This part is the fixed guide of a sprung gripper stem. It clamps in a robot's bracket while a 7.95 mm rod slides through it. Heights are from its lower face.

- Bracket: plain 14.2 mm hole, plate 3 to 6 mm thick, clamped from above by an M14 × 1 nut 5 mm high.
- Two bushes, 10 mm outside and 10 mm long, pressed in end to end from 0 to 20 mm. The rod's shoulder strikes the lower one upward at the end of its stroke.
- A spring, 12 mm outside, pushes up at 2.2 mm, round the lower bush.
- A snap ring on the rod, 9.6 mm outside and 0.8 mm thick, must stop with its underside at 21.2 mm, carrying 27 N.
- A 10 mm washer on the rod comes down to 23 mm and must not touch.
- A side knock bends the guide with 14 N m.
- Indoor use, up to 80 °C; 3,000 a year.

Everything here is concentric, so I turn it from 19 mm hexagon brass C360 and nickel plate it. The bar's flats become a 3.5 mm flange that bears under the bracket.

Above the flange a 2 mm relief lets the M14 × 1 thread run out, so the thread starts below the top of even a 3 mm plate. It continues to the top at 23 mm, ample for 6 mm of plate and the nut.

Inside, the 10 mm bore ends at 20 mm under a lip 1.2 mm thick with an 8.2 mm hole. The lip stops the bushes from below and the snap ring from above, overlapping the ring by 0.7 mm a side. The recess over it is 10.5 mm wide, so the washer clears. A 12.4 mm pocket seats the spring. It leaves only 1.3 mm of brass where the flange joins the sleeve, so that corner needs a knock test.

The knock bends the sleeve hardest near the flange, where 1.2 mm of wall is left between relief and bore. If that wall took the whole knock it would see 14,000 / 108 = 130 MPa; this brass typically yields near 300.

The part in OpenSCAD (millimetres):

```openscad
// Sleeve.

$fn = 96;

RELIEF_W = 2;
EDGE = 0.3;
RING_T = 0.8;
GROOVE_RIM = 1;
MOUNT_THREAD = 14;  // M14 x 1, for a 14.2 hole in the arm's bracket
MOUNT_PITCH = 1;
SLEEVE_L = 23;
FLANGE_AF = 19;
FLANGE_H = 3.5;
MOUNT_RELIEF_D = 12.4;
LIP_D = 8.2;  // the bushes stop under this lip, and the snap ring lands on it
RECESS_D = 10.5;  // hides the snap ring, and clears the washer on the rod
POCKET_D = 12.4;  // seat of the spring in the flange
POCKET_H = 2.2;
BUSHES = 2;  // ISO 3547 wrapped bush 8 x 10 x 10 in an H7 bore
BUSH_D = 10;
BUSH_L = 10;
FLAT_CONE = 15;
RECESS_Z = SLEEVE_L - GROOVE_RIM - RING_T;
eps = 0.1;

function corner_r(across_flats) = across_flats / 2 / cos(30);

// Half section of a hexagon's rim, upward, with its corners turned off.
function hex_rim(across_flats, z0, z1, cone) =
    let (
        face = across_flats / 2 - 0.2,
        tip = corner_r(across_flats) + 0.1,
        rise = (tip - face) * tan(cone)
    )
    [[face, z0], [tip, z0 + rise], [tip, z1 - rise], [face, z1]];

module hex_bar(across_flats) {
    translate([0, 0, -eps])
        linear_extrude(SLEEVE_L + 2 * eps)
            circle(r = corner_r(across_flats), $fn = 6);
}

// Half section from the lip that the bushes stop on down to the flange's face
function sleeve_bore() =
    let (pocket = POCKET_D / 2, seat = BUSH_D / 2)
    [
        [seat, BUSHES * BUSH_L], [seat, POCKET_H + EDGE], [seat + EDGE, POCKET_H],
        [pocket, POCKET_H], [pocket, EDGE], [pocket + EDGE, 0],
    ];

// Half section from the top face down to the lip that the snap ring lands on
function sleeve_recess() =
    let (recess = RECESS_D / 2)
    [[recess + EDGE, SLEEVE_L], [recess, SLEEVE_L - EDGE], [recess, RECESS_Z]];

module sleeve() {
    thread = MOUNT_THREAD / 2;
    relief = MOUNT_RELIEF_D / 2;
    lip = LIP_D / 2;
    intersection() {
        rotate_extrude()
            polygon(concat(
                hex_rim(FLANGE_AF, 0, FLANGE_H, FLAT_CONE),
                [
                    [relief, FLANGE_H], [relief, FLANGE_H + RELIEF_W], [thread, FLANGE_H + RELIEF_W],
                    [thread, SLEEVE_L - MOUNT_PITCH], [thread - MOUNT_PITCH, SLEEVE_L],
                ],
                sleeve_recess(),
                [[lip, RECESS_Z], [lip, BUSHES * BUSH_L]],
                sleeve_bore()
            ));
        hex_bar(FLANGE_AF);
    }
}

sleeve();
```
